Every machine's rear panel has an opening for an optional connector, 70 wide and 20 high. Most machines leave without the option, and live electronics lie behind. We need something that closes the opening from outside, stays on for good and looks finished.

Measured from the opening's centre, on the panel's flat outer face: vent holes begin 40.7 to the left and 14.5 above, a screw's washer begins 14.0 below, and a connector's jack screw 40.7 to the right. None of these may be covered. Nothing may reach in through the opening.

It sees no load beyond a careless thumb, in a dry laboratory. Order quantity is 250 a year.

A flat plate bonded over the opening is enough. Clips or screws would need holes in the panel that serve nothing else.

At 80 × 27 it overlaps the opening by 5 at each end and 3.5 above and below. That gives a bonding rim of 80 × 27 - 70 × 20 = 760 mm², and still stays 0.5 or more away from vents, washer and jack screw.

I use aluminium 0.76 thick: stiff enough over a 20 mm gap for a thumb, and thin enough to lie almost flush. For 250 plain rectangles a year no tool pays, so they are laser-cut from sheet. Tumbling breaks the cut edges, which hands will touch, and the corners are R1.5 for the same reason. Paint gives it the finish of a cover.

CAD program (OpenSCAD, mm):

```openscad
// Option blank.

$fn = 96;

BLANK = [80, 27];
T_BLANK = 0.76;
R_BLANK = 1.5;

linear_extrude(T_BLANK)
    offset(r = R_BLANK)
        square([BLANK[0] - 2 * R_BLANK, BLANK[1] - 2 * R_BLANK], center = true);
```
